- Turns the lock that holds a surveying instrument in its levelling mount: half a turn between locked and free, by finger and thumb.
- Sits on a steel shaft with a knurled end, 5 mm across, that stands 7.2 mm out of a flat boss. Keep 0.4 mm clear of the boss.
- Torque: up to 0.2 N m.
- Room: a circle of 40 mm about the shaft, and 15 mm out from the boss.
- It is not taken off in service.
- Used outdoors, with cold or wet hands; 3,000 a year.

Fingers need a lever more than a round grip. Two wings make the knob 24 mm long, so 0.2 N m takes about 8 N at each end. It is 11 mm wide at the shaft and 6 mm at the tips, with rounded corners and a 1.2 mm radius round the top.

ABS is tough enough and moulds cheaply. The 4.96 mm bore is pressed on the shaft's knurl, which carries the torque without a screw. It is 6.8 mm deep, as far as the shaft reaches past the gap.

A solid wing would sink as it cools. A pocket of 3 × 5 mm in each leaves walls of roughly 2 to 3.5 mm and a 2.2 mm roof. The bore and both pockets open toward the boss, so the mould needs no slide, and the sides have 2° of draft.

A knob with two plain wings looks the same after half a turn, so it doesn't show whether the lock is closed, and an instrument that isn't locked can fall out of its mount when it is carried. So one wing has an arrow in its top that points to the tip: 3 mm wide, 4 mm long, sunk 0.4 mm and painted white. That leaves 1.8 mm of roof, and the mould still needs no slide. The shaft lies level, so the knob is pressed on with the lock closed and the arrow pointing down. When the lock is free, the arrow points up.

CAD program (OpenSCAD, mm):

```openscad
// Lock knob. Z runs out along the shaft; z = 0 is the knob's underside, 0.4 off the boss.

$fn = 96;
eps = 0.01;

height = 9;
taper = 2;
top_radius = 1.2;
pocket_depth = 6.8;
arrow_depth = 0.4;

// The outline's corners, anticlockwise, as (x, y, radius)
corners = [
    [-5.5, -3, 6], [-3, -12, 2], [3, -12, 2], [5.5, -3, 6],
    [5.5, 3, 6], [3, 12, 2], [-3, 12, 2], [-5.5, 3, 6]
];

function xy(c) = [c[0], c[1]];
function unit(v) = v / norm(v);

// A sector of a tapered round post with a rounded top edge
module post(r, angle) {
    z = height - top_radius;
    x = r - z * tan(taper) - top_radius / cos(taper);
    steps = 16;
    rotate_extrude(angle = angle)
        polygon(concat(
            [[0, 0], [r, 0]],
            [for (i = [0:steps])
                let (a = taper + (90 - taper) * i / steps)
                [x + top_radius * cos(a), z + top_radius * sin(a)]],
            [[0, height]]
        ));
}

// The post sector that rounds corner b, between corners a and c
module corner(a, b, c, r) {
    u = unit(b - a);
    v = unit(c - b);
    translate(b + (v - u) * r / cross(u, v))
        rotate([0, 0, atan2(u[1], u[0]) - 90])
            post(r, atan2(cross(u, v), u * v));
}

module body() {
    n = len(corners);
    hull()
        for (i = [0:n - 1])
            corner(xy(corners[(i + n - 1) % n]), xy(corners[i]),
                   xy(corners[(i + 1) % n]), corners[i][2]);
}

// A rounded rectangular pocket, open at z = 0, that narrows upwards
module tapered_pocket(w, h, r, depth) {
    hull()
        for (x = [-1, 1], y = [-1, 1])
            translate([x * (w / 2 - r), y * (h / 2 - r), -eps])
                cylinder(h = depth + eps,
                         r1 = r + eps * tan(taper),
                         r2 = r - depth * tan(taper));
}

difference() {
    body();

    // pressed on the shaft's knurl
    translate([0, 0, -eps])
        cylinder(h = pocket_depth + eps, d = 4.96);

    for (y = [-7.3, 7.3])
        translate([0, y, 0])
            tapered_pocket(3, 5, 1, pocket_depth);

    // white arrow; it points down when the lock is closed
    translate([0, 0, height - arrow_depth])
        linear_extrude(arrow_depth + eps)
            polygon([[0, -9], [1.5, -5], [-1.5, -5]]);
}
```
